- Job: joins the bottom of a hopping robot's leg rod to its replaceable rubber foot.
- Datum: the foot's lowest point, z = 0, on the rod's axis.
- Rod: steel, 4 mm square, its end at z = 9.5. The end is turned to a flat only 3.4 mm across.
- Foot: a bought rubber cap, 13 mm outside, 8 mm bore, 27.5 mm long, with a rounded bottom 2.5 mm thick. It must stay on while hopping and pull off by hand when worn.
- Load: up to 740 N along the rod at each hard landing.
- Room: the robot's body comes down to z = 56 at full stroke.
- Outdoors, dry, on concrete and packed dirt.
- Five a year.

Five pieces a year with a square blind hole suit sintered PA12; the loose powder is blown out of the hole afterwards.

The shank is 8.6 mm across in the cap's 8 mm bore, so the rubber is stretched and grips, yet still pulls off. The nose is rounded to sit in the cap's bottom. A 12.5 mm collar stops the rubber's rim at z = 27.5, then tapers to 7.5 mm at the top.

The rod's small end flat is about 9 mm², and 740 N on that alone would be 81 MPa, too much for nylon. So the rod is bonded over its sides. The socket is 4.2 mm square, which leaves 0.1 mm for glue all round, and 23 mm deep. Over about 22 mm of that the bond sees 740 / (4 × 4 × 22) = 2.1 MPa. Below the rod's end 7 mm of solid nylon remains. A 0.3 mm lead-in at the mouth helps the rod in.

The model, in CadQuery:

```python
"""Foot core."""

import math

import cadquery as cq

LEAD_IN = 0.3
GLUE_PLAY = 0.2  # bonded rod in a printed socket
ROD = 4
ROD_Z = 9.5
FOOT_D, FOOT_H, FOOT_WALL = 13, 27.5, 2.5
FOOT_BORE = FOOT_D - 2 * FOOT_WALL
CORE_D = FOOT_BORE + 0.6  # the rubber is stretched over this shank, and pulls off when it is worn
COLLAR_D, COLLAR_TOP_D, COLLAR_RIM, COLLAR_H = 12.5, 7.5, 1, 5


def square_socket(width, depth):
    """Room for the rod, from a mouth with a lead-in on z = 0 upward."""
    lead_in = cq.Workplane("XY").rect(width + 2 * LEAD_IN, width + 2 * LEAD_IN).extrude(LEAD_IN, taper=45)
    return cq.Workplane("XY").box(width, width, depth, centered=(True, True, False)).union(lead_in)


socket = square_socket(ROD + GLUE_PLAY, FOOT_H + COLLAR_H - ROD_Z)
tip = FOOT_BORE / 2 * math.sqrt(0.5)
core = (
    cq.Workplane("XZ")
    .moveTo(0, FOOT_WALL)
    .threePointArc((tip, FOOT_D / 2 - tip), (FOOT_BORE / 2, FOOT_D / 2))
    .lineTo(CORE_D / 2, FOOT_D / 2 + FOOT_WALL)
    .lineTo(CORE_D / 2, FOOT_H)
    .lineTo(COLLAR_D / 2, FOOT_H)
    .lineTo(COLLAR_D / 2, FOOT_H + COLLAR_RIM)
    .lineTo(COLLAR_TOP_D / 2, FOOT_H + COLLAR_H)
    .lineTo(0, FOOT_H + COLLAR_H)
    .close()
    .revolve(360, (0, 0), (0, 1))
    .cut(socket.rotate((0, 0, 0), (1, 0, 0), 180).translate((0, 0, FOOT_H + COLLAR_H)))
)

result = core
```
